A toy car's motor has a 2 mm shaft, knurled at its end, that stands 9.5 mm out of the motor's face, and on it sits the small gear that drives the car through a 55-tooth gear of module 0.5 and 20° pressure angle, 18.1 mm away. That gear's teeth lie 5.5 to 7.5 mm from the motor's face and can wander by up to 0.75 mm either way, while a boss 6.15 mm wide covers the first 1.6 mm of the shaft. Pupils press the piece on before the motor slides into its mount, between two hooks 9.8 mm apart; it must carry 2.9 mN·m at stall, unlubricated, and 20,000 are wanted a year.

The hooks set the size. Seventeen teeth measure 9.5 mm over the tips and pass; eighteen would measure 10 mm and not. With 55 teeth opposite, the nominal centres are 18.0 mm, close to the 18.1 mm given.

It is 6 mm wide and ends flush with the shaft, which anyone can see and feel without measuring. That leaves 2 mm of tooth on each side of the gear, more than its wander, and 1.9 mm between pinion and motor boss.

Only the outer 2 mm of the bore grips, at 1.97 mm. The rest is a 2.1 mm guide, so the pinion stands straight on the shaft before any force is needed. The bore is held below 2 mm at its largest, so it is tight even on the plain shaft.

The material is acetal, moulded, because it runs dry. Teeth and grip lie in the same mould half, so they stay concentric.

CAD program (FreeCAD, mm):

```python
"""Pinion. Pressed on the loose motor until it is flush with the shaft's end.

z = 0 is the end that goes on first, 3.5 mm from the motor's face; +z points away from the motor.
"""

import math
import FreeCAD as App
import Part
from FreeCAD import Vector

GUIDE_D = 2.1
MODULE, PRESSURE_ANGLE, DEDENDUM, TOOTH_THINNING = 0.5, 20, 1.4, 0.05
PINION_TEETH, PINION_W = 17, 6
BORE_LEAD = 0.4
PINION_BORE, PINION_GRIP_L = 1.97, 2  # about 80 N on the motor's knurl


def polar(radius, degrees):
    return Vector(radius * math.cos(math.radians(degrees)), radius * math.sin(math.radians(degrees)), 0)


def gear_outline(teeth):
    """Involute teeth with rounded roots; one tooth points along +x."""
    alpha, pitch_r = math.radians(PRESSURE_ANGLE), MODULE * teeth / 2
    base_r, tip_r, root_r = pitch_r * math.cos(alpha), pitch_r + MODULE, pitch_r - DEDENDUM * MODULE
    thickness = MODULE * math.pi / 2 - TOOTH_THINNING

    def half_angle(r):
        a = math.acos(base_r / r)
        return math.degrees(thickness / (2 * pitch_r) + math.tan(alpha) - alpha - math.tan(a) + a)

    foot_r, step = max(base_r + 0.01, root_r + 0.25 * MODULE), 360 / teeth
    radii = (foot_r, (foot_r + tip_r) / 2, tip_r)
    rising, falling = ([polar(r, way * half_angle(r)) for r in radii] for way in (-1, 1))
    tooth = [
        Part.Arc(*rising).toShape(),
        Part.LineSegment(rising[2], falling[2]).toShape(),
        Part.Arc(*falling[::-1]).toShape(),
        Part.Arc(falling[0], polar(root_r, step / 2), polar(foot_r, step - half_angle(foot_r))).toShape(),
    ]
    return Part.Face(Part.Wire([edge.rotated(Vector(0, 0, 0), Vector(0, 0, 1), k * step) for k in range(teeth) for edge in tooth]))


guide, grip, grip_at = GUIDE_D / 2, PINION_BORE / 2, PINION_W - PINION_GRIP_L
pinion = gear_outline(PINION_TEETH).extrude(Vector(0, 0, PINION_W))
bore = [
    Part.makeCone(guide + 0.3, guide, BORE_LEAD),
    Part.makeCylinder(guide, grip_at - 0.3 - BORE_LEAD, Vector(0, 0, BORE_LEAD)),
    Part.makeCone(guide, grip, 0.3, Vector(0, 0, grip_at - 0.3)),
    Part.makeCylinder(grip, PINION_GRIP_L, Vector(0, 0, grip_at)),
]
pinion = pinion.cut(bore)

result = pinion
Part.show(result)
```
